The base of a palletizing robot (200 a year, in cement dust) passes 24 kN m of overturning and 11 kN m of twist from the waist into a floor plate. From the plate's top and the waist's axis, it meets twelve M20 screws at (±385, ±385), (±385, ±235) and (±235, ±385) mm and 20 mm dowels at (400, 310) and (−400, −310); at height 100 a reducer with a face 428 across, with a 200 mm centring recess, twelve M16 screws on a 356 mm circle and a 10 mm dowel at (178, 0); on the axis a 100 mm cable tube; at 285 a seal ring, 850 by 740, with thirty-six M8 screws on 776; and, 314 out at 60° from X, a 50 mm stop pin that takes 70 kN. Cables enter at one side and rise through the tube, fitters need access from all four sides, and a stop dog sweeps above height 230 between radii 290 and 345. M6 screws hold a harness clamp on the deck at (±74, 295), an earth lead at (−112, 310) and a cover on each side, at ±90 across and ±68 about height 134. An M10x1 union at (44, 44) drains the reducer downward, and an 8 mm gauge pin goes in at height 265, opposite the stop pin, to zero the waist.

Stiffness and a hollow shape with many seats call for grey iron, sand-cast on one core. A drum with a wall of 14 to 18 mm stands on a foot 880 mm square and 48 thick, with raised corners for the M20 screws.

The reducer sits on a deck inside the drum. The M16 holes are drilled 34 mm deep, more than the deck's 28 at the seat, so a ring underneath makes it 43 and the holes stay closed. Eight ribs of 12 mm carry the load from this ring to the drum.

Between the ribs, four openings of 120 × 130 let cables dip under the deck and come up in the middle. Each side has a window of 150 × 104 with threads for a cover.

The stop pin's boss is 104 mm deep and runs into the drum's wall. Its bore goes right through, so that a bent pin can be driven out upward once the base is off its plate and the waist is off the base. One dowel hole in the foot is oblong over its lower 28 mm and takes up errors in the dowels' distance.

CAD program (build123d, mm):

```python
"""Base."""

import math
from functools import cache
from build123d import *

DRAFT = 1
SLOPE = math.tan(math.radians(DRAFT))
PITCH = {3: 0.5, 4: 0.7, 5: 0.8, 6: 1, 8: 1.25, 10: 1.5, 12: 1.75, 16: 2, 20: 2.5}
TAP_DRILL = {3: 2.5, 4: 3.3, 5: 4.2, 6: 5, 8: 6.8, 10: 8.5, 12: 10.2, 16: 14, 20: 17.5}
CLEAR = {3: 3.4, 4: 4.5, 5: 5.5, 6: 6.6, 8: 9, 10: 11, 12: 13.5, 16: 17.5, 20: 22}
JIG_HOLE = 9  # the holes by which a casting is screwed to the machine's table
PLAY = 0.04
CARRIER_DOWEL, DOWEL_SLOT_DEPTH = (10, 24), 13  # it clocks the reducer's carrier on the deck
DOWEL_FLOAT = 1  # a dowel beside a pilot or another dowel has an oblong hole, which takes up this much error in their distance
ZERO_PIN = 8  # the reamed holes that a gauge pin lines up when an axis is zeroed
PORT_THREAD = 10
DRAIN_UNION = (10, 1)
LEAD = 0.8  # lead-in chamfers
EYE = "eye"


def polar(r, angle, about=(0, 0)):
    return about[0] + r * math.cos(math.radians(angle)), about[1] + r * math.sin(math.radians(angle))


def ring(count, r, start=0, about=(0, 0)):
    return [polar(r, start + 360 * k / count, about) for k in range(count)]


def corners(x, y, about=(0, 0)):
    return [(about[0] + a * x, about[1] + b * y) for a, b in ((1, 1), (-1, 1), (-1, -1), (1, -1))]


def shifted(points, by):
    return [(x + by[0], y + by[1]) for x, y in points]


FOOT_SIDE, FOOT_T = 880, 48
FOOT_BOLTS = corners(385, 385) + corners(385, 235) + corners(235, 385)
FOOT_PAD_FROM, FOOT_PAD_TO, FOOT_PAD_TOP = 195, 428, 58  # the raised corners, from the centre lines
FOOT_SPOT_D, FOOT_SEAT = 40, 56  # spot faces
FOOT_DOWEL_D = 20
FOOT_OBLONG_DEPTH = 28
FOOT_DOWELS = [(400, 310), (-400, -310)]
DRUM_R, DRUM_WALL, BASE_H = 403, 16, 285
BASE_MOUTH_R, BASE_RIM_T, BASE_SPIGOT_H, BASE_SPIGOT_D = 352, 32, 6, 739.8
DECK_UNDER, DECK_TOP, DECK_SEAT, DECK_SEAT_R = 72, 94, 100, 215
DECK_WAY, DECK_WAY_AT = (120, 130), 305  # the four cable ways
DECK_BOSS, DECK_BOSS_UNDER = (160, 196), 57  # the ring under the reducer's screws
RIB_T, RIB_UNDER, RIB_ANGLES = 12, 12, [a + b for a in (0, 90, 180, 270) for b in (30, 60)]
DECK_DRAIN_AT, DECK_EARTH_AT, DECK_CLAMP_AT = (44, 44), (-112, 310), (0, 295)
DECK_JIG = ring(4, 300, 18) + ring(4, 300, 43)
PAD_W, PAD_TOP, PAD_R = 208, 216, 412
BASE_WINDOW = (150, 104)
BASE_WINDOW_Z = 134
BASE_COVER_SCREWS = corners(90, 68)
RING_SCREWS = ring(36, 388, 5)
WAIST_CARRIER_SCREWS = ring(12, 178, 15)
WAIST_RECESS_D, WAIST_DOWEL = 200, (178, 0)
WAIST_PILOT_R = (WAIST_RECESS_D - PLAY) / 2
TUBE_SEAT_D = 100
BRACKET_SCREWS = [(74, 0), (-74, 0)]
CARRIER_PILOT_H = 5
STOP_R, STOP_ANGLE = 314, 60  # the pin's; the dog stands opposite when the waist is at zero
STOP_PIN_D = 50
STOP_PIN_AT = polar(STOP_R, STOP_ANGLE)
STOP_BOSS_R = 62
STOP_BOSS = (8, 112)
WAIST_ZERO_Z = 265


def contour(*nodes):
    """A closed outline, counter-clockwise. (x, y, r) is a corner rounded by r; (x, y, r, EYE) wraps the circle about that point."""
    centres = [Vector(n[0], n[1]) for n in nodes]
    radii = [n[2] if len(n) > 3 else 0 for n in nodes]
    runs = []
    for k, a in enumerate(centres):
        b, ra, rb = centres[(k + 1) % len(nodes)], radii[k], radii[(k + 1) % len(nodes)]
        way = (b - a).normalized().rotate(Axis.Z, math.degrees(math.asin((ra - rb) / (b - a).length)))
        out = Vector(way.Y, -way.X)
        runs.append([a + out * ra, b + out * rb, way])
    for k, node in enumerate(nodes):
        if len(node) == 3:
            back = node[2] * math.tan(math.radians(runs[k - 1][2].get_angle(runs[k][2])) / 2)
            runs[k - 1][1] -= runs[k - 1][2] * back
            runs[k][0] += runs[k][2] * back
    with BuildSketch() as sketch:
        with BuildLine():
            for before, run in zip(runs[-1:] + runs, runs):
                if (run[0] - before[1]).length > 1e-6:
                    TangentArc(before[1], run[0], tangent=before[2])
                Line(run[0], run[1])
        make_face()
    return sketch.sketch


def box_outline(width, height, r, at=(0, 0)):
    return contour(*[(x, y, r) for x, y in corners(width / 2, height / 2, at)])


def prism(outline, low, high, plane=Plane.XY):
    with BuildPart() as part:
        with BuildSketch(plane.offset(low)):
            add(outline)
        extrude(amount=high - low)
    return part.part


def turned(*profile):
    """The solid that a half section of (radius, z) sweeps about Z."""
    with BuildPart() as part:
        with BuildSketch(Plane.XZ):
            add(contour(*profile))
        revolve(axis=Axis.Z)
    return part.part


def shaft(*steps, start=0):
    """Steps of (diameter, length) up from start."""
    profile, z = [(0, start)], start
    for d, length in steps:
        profile += [(d / 2, z), (d / 2, z + length)]
        z += length
    return turned(*profile, (0, z))


@cache
def tapped(d, depth, through=False):
    """The room of a tapped hole under z = 0; a blind one is drilled three pitches deeper."""
    if through:
        return shaft((d, depth), start=-depth)
    return shaft((TAP_DRILL[d], 3 * PITCH[d]), (d, depth), start=-depth - 3 * PITCH[d])


def port(d, pitch, depth):
    """The room of a grease port under z = 0: a short thread, and its drill's hole right through."""
    return shaft((d - pitch, depth - PORT_THREAD), (d, PORT_THREAD), start=-depth)


def oblong(d, at):
    """The outline of a dowel's oblong hole; it points to the piece's axis."""
    with BuildSketch() as sketch:
        with Locations(at):
            SlotCenterToCenter(2 * DOWEL_FLOAT, d + PLAY, rotation=math.degrees(math.atan2(at[1], at[0])))
    return sketch.sketch


def dowel_slot(at):
    """The room of the carrier's dowel in the deck, under z = 0."""
    return prism(oblong(CARRIER_DOWEL[0], at), -DOWEL_SLOT_DEPTH, 0)


def facing(at, angle, z):
    """The place of a seat at height z that looks level, at an angle from X; its own X points up."""
    return Location(Plane(origin=(*at, z), x_dir=(0, 0, 1), z_dir=(*polar(1, angle), 0)))


def on(z, points, side=1):
    """Places at points of the face at z; side tells the way that the face looks."""
    return [Location(Plane(origin=(x, y, z), x_dir=(1, 0, 0), z_dir=(0, 0, side))) for x, y in points]


def cut(room, places):
    """Takes the room out of the part that is being built, at each place."""
    with Locations(*places):
        add(room, mode=Mode.SUBTRACT)


def rod(d, low, high):
    return shaft((d, high - low), start=low)


def rims(part, *spots):
    """The round edges of a turned part at these (diameter, z)."""
    return [e for e in part.edges().filter_by(GeomType.CIRCLE) for d, z in spots
            if abs(2 * e.radius - d) < 0.005 and (e.arc_center - Vector(0, 0, z)).length < 0.01]


def tube(outside, inside, low, high):
    return turned((inside / 2, low), (outside / 2, low), (outside / 2, high), (inside / 2, high))


def pad_plane(angle):
    """The face of one of the base's four pads, at its window; it leans back by the draft."""
    return Plane(Rot(0, 0, angle) * Pos(0, -PAD_R + SLOPE * (BASE_WINDOW_Z - FOOT_T), BASE_WINDOW_Z) * Rot(90 - DRAFT, 0, 0))


def base_body(stock=0):
    with BuildPart() as body:
        with BuildSketch():
            RectangleRounded(FOOT_SIDE, FOOT_SIDE, 12)
        extrude(amount=FOOT_T, taper=DRAFT)
        fillet(body.faces().sort_by(Axis.Z)[-1].edges(), 4)
        if stock:
            extrude(body.faces().sort_by(Axis.Z)[0], amount=stock, taper=DRAFT)
        top = BASE_H + (BASE_SPIGOT_H + stock if stock else 0)
        add(turned((0, FOOT_T), (DRUM_R, FOOT_T), (DRUM_R - SLOPE * (top - FOOT_T), top), (0, top)))
        with BuildPart(mode=Mode.PRIVATE) as pads:
            with BuildSketch(Plane.XY.offset(FOOT_T)):
                RectangleRounded(PAD_W, 2 * PAD_R, 8)
            extrude(amount=PAD_TOP - FOOT_T, taper=DRAFT)
        with PolarLocations(0, 2, angular_range=180):
            add(pads.part)
        fillet(body.edges(Select.NEW), 4)
        with BuildPart(mode=Mode.PRIVATE) as corner:
            with BuildSketch(Plane.XY.offset(FOOT_T)):
                add(contour((FOOT_PAD_TO, FOOT_PAD_FROM, 20), (FOOT_PAD_TO, FOOT_PAD_TO, 12), (FOOT_PAD_FROM, FOOT_PAD_TO, 20), (FOOT_PAD_FROM, FOOT_PAD_FROM)))
            extrude(amount=FOOT_PAD_TOP - FOOT_T, taper=10)
            fillet(corner.faces().sort_by(Axis.Z)[-1].edges(), 3)
        with PolarLocations(0, 4):
            add(corner.part)
    return body.part


def base_room(stock=0):
    """The core: the rooms above and under the ribbed deck, the ways between them and the windows."""
    inner, under_rim = DRUM_R - DRUM_WALL - 2, BASE_H - BASE_RIM_T
    with BuildPart() as room:
        add(turned((0, DECK_SEAT + stock), (DECK_SEAT_R, DECK_SEAT + stock), (DECK_SEAT_R, DECK_TOP), (inner, DECK_TOP, 10), (inner, under_rim, 10),
                   (BASE_MOUTH_R, under_rim), (BASE_MOUTH_R, BASE_H + 40), (0, BASE_H + 40)))
        add(turned((0, -30), (inner, -30), (inner, DECK_UNDER, 10), (0, DECK_UNDER)))
        add(rod(2 * WAIST_PILOT_R + 2 * stock, DECK_SEAT, DECK_SEAT + stock + CARRIER_PILOT_H), mode=Mode.SUBTRACT)
        add(rod(TUBE_SEAT_D - 2 * stock, 0, BASE_H))
        add(tube(2 * DECK_BOSS[1], 2 * DECK_BOSS[0], DECK_BOSS_UNDER, DECK_UNDER + 1), mode=Mode.SUBTRACT)
        rib = contour((DECK_BOSS[0] + 4, DECK_BOSS_UNDER + 2), (DECK_BOSS[1] + 20, RIB_UNDER, 20), (DRUM_R, RIB_UNDER), (DRUM_R, DECK_UNDER + 1), (DECK_BOSS[0] + 4, DECK_UNDER + 1))
        cut(prism(rib, -RIB_T / 2, RIB_T / 2, Plane.XZ), [Rot(0, 0, angle) for angle in RIB_ANGLES])
        for angle in (0, 90, 180, 270):
            add(prism(box_outline(*DECK_WAY, 20, (0, DECK_WAY_AT)), 0, BASE_H / 2, Plane(Rot(0, 0, angle))))
            add(prism(box_outline(*BASE_WINDOW, 15), -45, 0, pad_plane(angle)))
        # the stop pin's boss, which runs into the drum's wall
        lobe = contour((STOP_R, 0, STOP_BOSS_R, EYE), (DRUM_R, -STOP_BOSS_R / 2), (DRUM_R, STOP_BOSS_R / 2))
        add(prism(lobe, *STOP_BOSS, Plane(Rot(0, 0, STOP_ANGLE))), mode=Mode.SUBTRACT)
        with Locations(STOP_PIN_AT):
            add(rod(STOP_PIN_D - 2 * stock, 0, BASE_H / 2))
    return room.part


WAIST_ZERO = facing(polar(DRUM_R - SLOPE * (WAIST_ZERO_Z - ZERO_PIN - FOOT_T), STOP_ANGLE + 180), STOP_ANGLE + 180, WAIST_ZERO_Z)

with BuildPart() as base:
    add(base_body())
    add(rod(BASE_SPIGOT_D, BASE_H, BASE_H + BASE_SPIGOT_H))
    add(base_room(), mode=Mode.SUBTRACT)
    chamfer(rims(base, (BASE_SPIGOT_D, BASE_H + BASE_SPIGOT_H), (2 * WAIST_PILOT_R, DECK_SEAT + CARRIER_PILOT_H), (TUBE_SEAT_D, DECK_SEAT + CARRIER_PILOT_H)), LEAD)
    with Locations(*on(FOOT_PAD_TOP, FOOT_BOLTS)):
        CounterBoreHole(CLEAR[20] / 2, FOOT_SPOT_D / 2, FOOT_PAD_TOP - FOOT_SEAT, FOOT_PAD_TOP)
    cut(rod(FOOT_DOWEL_D, 0, FOOT_PAD_TOP), FOOT_DOWELS)
    extrude(oblong(FOOT_DOWEL_D, FOOT_DOWELS[1]), amount=FOOT_OBLONG_DEPTH, mode=Mode.SUBTRACT)
    cut(rod(JIG_HOLE, 0, DECK_SEAT), DECK_JIG)
    cut(tapped(8, 18), on(BASE_H, RING_SCREWS))
    cut(tapped(16, 28), on(DECK_SEAT, WAIST_CARRIER_SCREWS))
    cut(port(*DRAIN_UNION, DECK_SEAT + CARRIER_PILOT_H - DECK_UNDER), on(DECK_UNDER, [DECK_DRAIN_AT], -1))
    cut(dowel_slot(WAIST_DOWEL), [(0, 0, DECK_SEAT)])
    cut(tapped(6, 10), on(DECK_TOP, [DECK_EARTH_AT, *shifted(BRACKET_SCREWS, DECK_CLAMP_AT)]))
    cut(tapped(6, 12), [pad_plane(a).location * Pos(p) for a in (0, 90, 180, 270) for p in BASE_COVER_SCREWS])
    cut(rod(ZERO_PIN, BASE_MOUTH_R - DRUM_R, 0), [WAIST_ZERO])

result = base.part
```
